This contact receives the swinging knife blade of a 400 A disconnector and passes the current to a terminal plate, 25 mm wide and 5 mm thick, that lies on its foot. Take the insulator's flat top as datum. Two M5 screws, 16 mm apart along the blade, come up through it, and four sockets, 5 mm wide and 2 mm deep, lie on a 15 x 18 mm pattern, the 18 mm along the blade. The blade is 4 mm thick with a bevelled lower edge; it comes down to 32 mm above the datum and reaches 26 mm into the contact. Two steel ring springs, 15 mm apart, of 2.5 mm wire and 13 mm mean radius, stand across the blade with their centres 32.7 mm up; each must press with 75 N at 45 mm height. The metal runs hot, and 9,000 are needed a year.

The rings supply the lasting pressure, so the contact can be plain conducting copper, stamped from 2.5 mm strip, folded and tinned. Two leaves 28 mm long give 140 mm², or 2.9 A/mm²; beside the ring eyes 108 mm² remains.

The foot is 34 mm wide outside, which leaves 25 mm flat between the bends for the terminal plate. Above it the leaves slope together and run parallel from 30 to 50 mm, 4 mm apart, then flare to about 8.5 mm so that the blade finds its way in. The tips are rounded at 13 mm.

Each ring passes through 3.2 mm eyes in the sloping part, under the blade, and ends in coned dimples at 45 mm. Four half-sheared pegs, 4 mm wide and 1.2 mm high, drop into the sockets and stop the foot turning on its screws. The leaves are folded to the blade's own 4 mm, so the copper adds no pressure and the rings supply all of it.

The model, in build123d:

```python
"""Jaw."""

from build123d import *

FIX_HOLE = 5.5
FIX_PITCH = 16
PEGS = (15, 18)
PEG_D = 4
PEG_H = 1.2
LEAF_T, LEAF_R, BLADE_T = 2.5, 2, 4  # the pair of leaves carries 2.9 A a mm2, and 3.7 past the rings' eyes
LEAF_X, FOOT_Z, JAW_FLARE_Z = (BLADE_T + LEAF_T) / 2, LEAF_T / 2, 50
JAW_LINE = [(15.75, FOOT_Z), (15.75, 11), (LEAF_X, 30), (LEAF_X, JAW_FLARE_Z), (5.5, 63.5)]
JAW_L, JAW_TIP_R = 28, 13
RING_PITCH = 15
JAW_SEAT = (45, 22.5, 3.2)
DIMPLE_D, DIMPLE_HOLE = 4, 2  # pierced and coined
DOWN = (Align.CENTER, Align.CENTER, Align.MAX)


def bent_section(line, thickness, radius):
    """Edge view of a strip that is bent along its middle line."""
    with BuildSketch() as section:
        with BuildLine():
            FilletPolyline(*line, radius=radius + thickness / 2)
        trace(line_width=thickness)
    return section.sketch


def leaf_plane(line, z):
    """The middle plane of a contact's leaf at height z: x up the leaf, z outward."""
    (x0, z0), (x1, z1) = next((a, b) for a, b in zip(line, line[1:]) if a[1] <= z < b[1])
    return Plane((x0 + (x1 - x0) * (z - z0) / (z1 - z0), 0, z), x_dir=(x1 - x0, 0, z1 - z0), z_dir=(z1 - z0, 0, x0 - x1))


def leaf(line, length, dimple_z, eye_z, eye_d):
    """Half a contact, with an eye and a dimple for each of its two ring springs."""
    section = bent_section([(0, FOOT_Z), *line], LEAF_T, LEAF_R)
    with BuildPart() as half:
        with BuildSketch(Plane.XZ):
            add(section)
        extrude(amount=length / 2, both=True)
        with Locations(leaf_plane(line, eye_z)), GridLocations(0, RING_PITCH, 1, 2):
            Cylinder(eye_d / 2, 1.5 * LEAF_T, mode=Mode.SUBTRACT)
        with Locations(leaf_plane(line, dimple_z).offset(LEAF_T / 2)), GridLocations(0, RING_PITCH, 1, 2):
            CounterSinkHole(DIMPLE_HOLE / 2, DIMPLE_D / 2, 1.5 * LEAF_T, 90)
    return half.part


def contact(half, *tabs):
    """Both leaves on one foot, with two screw holes and four half-sheared pegs."""
    with BuildPart() as whole:
        add(half)
        mirror(about=Plane.YZ)
        for tab in tabs:
            add(tab)
        with GridLocations(0, FIX_PITCH, 1, 2):
            Hole(FIX_HOLE / 2, 2 * LEAF_T)
        for z, mode in ((0, Mode.ADD), (LEAF_T, Mode.SUBTRACT)):
            with Locations((0, 0, z)), GridLocations(*PEGS, 2, 2):
                Cylinder(PEG_D / 2, PEG_H, align=DOWN, mode=mode)
    return whole.part


plain = leaf(JAW_LINE, JAW_L, *JAW_SEAT)
with BuildPart() as half:
    add(plain)
    across = Axis((0, 0, 0), leaf_plane(JAW_LINE, JAW_FLARE_Z).z_dir)
    fillet(half.edges().filter_by(across).group_by(Axis.Z)[-1], JAW_TIP_R)

result = contact(half.part)
```
